The right thigh of a toy robot is split lengthwise, and this is the half towards the body. Measure from the hip axis and the split plane.

A hip lever enters from the body and turns the thigh. Up to 10 mm from the plane it is a square with 2 mm corner radii, 7.8 mm wide at the plane and widening by 0.6° a side towards the body; beyond that it is a round sleeve of 10.6 to 11 mm. The boot's knee boss, 7.0 to 7.25 mm thick, lies 39 mm below. A link bar, 7.6 mm wide and centred on the split plane, runs down behind the line from hip to knee. Its upper end is an 8 mm sleeve, 11.5 mm behind and 7 mm below the hip, that points to the body, narrows by 0.6° a side and ends 17.7 mm from the plane. The thigh swings 12° each way and must stop against this sleeve, with up to 87 N. A cable plug of 5.8 x 4.5 mm has to pass to the torso, which begins 19 mm from the plane.

Torque comes in at the hip, so the shell is thickest there: a boss of 13.4 mm round a square socket. The socket is 7.86 mm at the split and widens by 0.6° a side towards the body, as the lever does, and then opens into a round hole for the sleeve. Elsewhere the wall is 1.7 mm. The piece is injection moulded in ABS.

A slot behind the hip, open to the rear, lets the link's sleeve through. Its ends are placed to meet the sleeve at 12° each way and lean 3°, because the mould's halves shut on each other there. Lower down a hollow 4.4 mm deep from the split gives the link room to swing.

The knee hole is 7.37 mm, which clears the boss at its thickest. A window of 7 x 5.6 mm passes the plug. One screw well, 11 mm ahead of the hip and 32 mm below it, has a socket for the other half's spigot.

CAD program (CadQuery, mm):

```python
"""Right thigh inner."""

import math
import cadquery as cq

WALL = 1.7
PIN_DRAFT, SHELL_DRAFT, SHUT_DRAFT = 0.6, 1.5, 3  # degrees; the last on the edges of deep openings, where the mould's halves shut on each other
PLAY = 0.25
PIVOT_PLAY = 0.12
LEAD = 0.3
CLEAR_D = 2.6
SPIGOT, SOCKET_D, WELL_D, WELL_OD, HEAD_SEAT = 1.2, 4.3, 4.9, 7, 2.8
LEG_X = 38
HIP_Z = 120
KNEE_Z = 81
THIGH_L = HIP_Z - KNEE_Z
STRIDE_MAX = 12


def toward(start, length, angle):
    """The place at a length and an angle from another."""
    return start[0] + length * math.cos(math.radians(angle)), start[1] + length * math.sin(math.radians(angle))


# (v, u from, u to, depth, fullness of flank, of crown)
THIGH_INNER = (
    (-54, -3, 1, 3, .7, .7),
    (-54, -8, 6, 8, .7, .7),
    (-53, -15, 11, 12.5, .75, .75),
    (-42, -17, 15, 12.5, .75, .75),
    (-32, -17, 15.5, 12.5, .7, .7),
    (-20, -19, 18, 19, .7, .7),
    (-5, -19, 19, 19, .7, .7),
    (6, -15, 14, 12, .65, .65),
    (12, -9, 7, 6, .6, .6),
    (12, -5, 3, 4, .6, .6),
    (12, -3, 1, 2, .6, .6))
THIGH_MOUTH = [(-21, -43), (-7, -43, 1), (-5, -46.5, 4), (7, -46.5, 7), (7, -39.5, 1.5), (19, -38.5), (19, -58), (-21, -58)]
THIGH_SCREW = (-11, -32)
HIP_BOSS_D = 13.4
KNEE_HOLLOW = (-24, 4.4)  # top and half width of the opening in which the link swings
THIGH_WIRE, WIRE_WINDOW = (-3.5, -11.2), (3.5, 2.8)  # half sizes; it passes the motor lead's PH plug of 5.8 x 4.5
LINK = (11.5, -7)  # the link's pins, from hip and knee
SLOT_STOP_W = (17.7, 11.2)  # where the lower and the upper end of the thigh's slot meet the link's sleeve
LINK_EYE_D = 8
SQUARE = 7.8
SQUARE_R = 2
SQUARE_X = 28
SLEEVE_D = 11

# Places are (u, v) = (y, z) in the parting plane and w = x away from it.


def blend(rows, t):
    """The point at t (0 to 1) of the smooth curve that the rows guide: a clamped cubic B-spline."""
    spans = len(rows) - 3
    knots = [0] * 3 + list(range(spans + 1)) + [spans] * 3
    s = t * spans
    k = min(max(int(s), 0), spans - 1)
    near = list(rows[k:k + 4])
    for level in (1, 2, 3):
        for i in range(3, level - 1, -1):
            share = (s - knots[k + i]) / (knots[k + i + 4 - level] - knots[k + i])
            near[i] = [a + share * (b - a) for a, b in zip(near[i - 1], near[i])]
    return near[3]


def arch(row, s):
    """The point at s (0 to 2) of a row's section, from one rim over the crown to the other."""
    along, low, high, depth, flank, crown = row
    t = 1 - abs(1 - s)
    b1, b2, b3 = 3 * t * (1 - t) ** 2, 3 * t * t * (1 - t), t ** 3
    across = math.copysign(1 - b3 - b2 * (1 - crown), s - 1)
    return cq.Vector((low + high) / 2 + across * (high - low) / 2, along, depth * (b1 * flank + b2 + b3))


def rounded(points, w, grow=0.0):
    """A closed wire at w through corners (u, v) or (u, v, radius), moved outward by grow."""
    spots = [cq.Vector(*p[:2]) for p in points]
    sense = math.copysign(1, sum(a.cross(b).z for a, b in zip(spots, spots[1:] + spots[:1])))
    path = cq.Workplane("YZ", origin=(w, 0, 0))
    for i, point in enumerate(points):
        come = (spots[i] - spots[i - 1]).normalized()
        go = (spots[(i + 1) % len(spots)] - spots[i]).normalized()
        turn = math.atan2(come.cross(go).z, come.dot(go)) * sense
        out = (come + go).normalized().cross(cq.Vector(0, 0, sense))
        tip = spots[i] + out * (grow / math.cos(turn / 2))
        radius = max(point[2] + math.copysign(1, turn) * grow, 0.1) if len(point) > 2 else 0
        back = radius * abs(math.tan(turn / 2))
        start, end = tip - come * back, tip + go * back
        path = path.lineTo(start.x, start.y) if i else path.moveTo(start.x, start.y)
        if radius:
            middle = tip - out * math.copysign(radius / math.cos(turn / 2) - radius, turn)
            path = path.threePointArc((middle.x, middle.y), (end.x, end.y))
    return path.close().val()


def oblong(u0, u1, v0, v1, radius=None):
    return [(u, v, radius) if radius else (u, v) for u, v in ((u0, v0), (u1, v0), (u1, v1), (u0, v1))]


def skin(rows, grow=0.0):
    """A sculpted half body, grown outward by grow."""
    count, step, lean = 4 * (len(rows) - 3), 1e-3, math.tan(math.radians(SHELL_DRAFT))

    def spot(t, s):
        row = blend(rows, t)
        along = arch(blend(rows, min(t + step, 1)), s) - arch(blend(rows, max(t - step, 0)), s)
        normal = (arch(row, min(s + step, 2)) - arch(row, max(s - step, 0))).cross(along).normalized()
        if t in (0, 1):
            normal = cq.Vector(0, 2 * t - 1, 0)
        if s in (0, 2):
            normal = cq.Vector(normal.x, normal.y, 0).normalized()
        point = arch(row, s)
        place = point + normal * (grow - point.z * lean)
        return cq.Vector(place.z, place.x, place.y)

    points = [[spot(i / count, j / 12) for j in range(25)] for i in range(count + 1)]
    dome = cq.Face.makeSplineApprox(points, tol=0.01, minDeg=3, maxDeg=3)
    rims = sorted(dome.Edges(), key=lambda e: abs(e.positionAt(0.5).x))
    chords = [cq.Edge.makeLine(e.startPoint(), e.endPoint()) for e in rims[2:]]
    caps = [cq.Face.makeFromWires(cq.Wire.assembleEdges([e, chord])) for e, chord in zip(rims[2:], chords)]
    seam = cq.Face.makeFromWires(cq.Wire.assembleEdges(rims[:2] + chords))
    return cq.Workplane(obj=cq.Solid.makeSolid(cq.Shell.makeShell([dome, *caps, seam])))


def prism(outline, start, end, grow, draft):
    """An outline drawn from w = start to w = end, narrowing as it goes."""
    less = abs(end - start) * math.tan(math.radians(draft))
    wires = [rounded(outline, start, grow), rounded(outline, end, grow - less)]
    return cq.Workplane(obj=cq.Solid.makeLoft(wires, True))


def opening(outline, end, true_at, grow=0.0):
    """An opening in the seam, whose edges lean for the mould's halves to shut on. It has the outline's size at w = true_at."""
    return prism(outline, -1, end, grow + (true_at + 1) * math.tan(math.radians(SHUT_DRAFT)), SHUT_DRAFT)


def turned(at, profile):
    """A profile of (radius, w) revolved about the pull."""
    return (
        cq.Workplane("XY", origin=(0, *at))
        .polyline([(w, r) for r, w in profile])
        .close()
        .revolve(360, (0, 0, 0), (1, 0, 0))
    )


def pin(at, d, start, end, draft=PIN_DRAFT):
    """A round boss or hole of diameter d at w = start, narrowing to w = end."""
    r = d / 2
    return turned(at, [(0, start), (r, start), (r - abs(end - start) * math.tan(math.radians(draft)), end), (0, end)])


REACH = 48  # beyond the deepest shell


def column(at, d):
    """A boss that hangs from the wall down to the parting, where its diameter is d."""
    return pin(at, d, 0, REACH, -PIN_DRAFT)


def well(at):
    """A screw's counterbore and clearance hole, with the socket for the spigot of the other half."""
    r, flare = SOCKET_D / 2, (REACH - HEAD_SEAT) * math.tan(math.radians(PIN_DRAFT))
    mouth = [(0, 0), (r + 0.2, 0), (r, LEAD), (r, SPIGOT), (CLEAR_D / 2, SPIGOT)]
    return turned(at, [*mouth, (CLEAR_D / 2, HEAD_SEAT), (WELL_D / 2, HEAD_SEAT), (WELL_D / 2 + flare, REACH), (0, REACH)])


def link_slot():
    """The slot in the thigh, open to the rear, whose ends stop the stride on the link's sleeve."""
    radius, middle, r = math.hypot(*LINK), math.degrees(math.atan2(LINK[1], LINK[0])), LINK_EYE_D / 2
    lean = math.tan(math.radians(SHUT_DRAFT)) - math.tan(math.radians(PIN_DRAFT))  # of the slot's ends against the sleeve
    low, high = (middle + way * (STRIDE_MAX + math.degrees(math.asin((r + 0.02 + w * lean) / radius))) for way, w in zip((-1, 1), SLOT_STOP_W))
    return [
        (*toward((0, 0), radius - r + 0.3, low), 2),
        (*toward((0, 0), radius + r + 1, low), 2),
        (radius + 2 * r, 2 * LINK[1]),
        toward((0, 0), radius + 2 * r, high),
        (*toward((0, 0), radius - r + 0.3, high), 2),
    ]


hip, shoulder = (0, 0), LEG_X - SQUARE_X

# The shell, with the bosses of the hip and the screw left standing in it
cavity = skin(THIGH_INNER, -WALL).cut(column(hip, HIP_BOSS_D)).cut(column(THIGH_SCREW, WELL_OD))
thigh = skin(THIGH_INNER).cut(cavity)

# The knee's pivot
thigh = thigh.cut(pin((0, -THIGH_L), WELL_OD + PLAY + PIVOT_PLAY, 5, 16, 0))  # the boot's boss has grown by its draft

# The lever's square, which widens toward its shoulder, and its sleeve
square = oblong(-SQUARE / 2, SQUARE / 2, -SQUARE / 2, SQUARE / 2, SQUARE_R)
thigh = thigh.cut(prism(square, 0, shoulder, 0.03, -PIN_DRAFT))
thigh = thigh.cut(pin(hip, SLEEVE_D - 0.2, shoulder, 24, -PIN_DRAFT))

thigh = thigh.cut(well(THIGH_SCREW))

# The window for the motor's lead
window = (
    cq.Workplane("YZ", origin=(8, *THIGH_WIRE))
    .rect(2 * WIRE_WINDOW[0], 2 * WIRE_WINDOW[1])
    .extrude(24 - 8)
    .edges("|X")
    .fillet(0.8)
)
thigh = thigh.cut(window)

# The openings on the seam: the knee's mouth, its hollow, and the link's slot
top, half = KNEE_HOLLOW
thigh = thigh.cut(opening(THIGH_MOUTH, 16, 12, grow=-0.1))
thigh = thigh.cut(opening(oblong(LINK[0] - 3, 22, -THIGH_L - 3, top), half, half))
thigh = thigh.cut(opening(link_slot(), 24, 0))

result = thigh
```
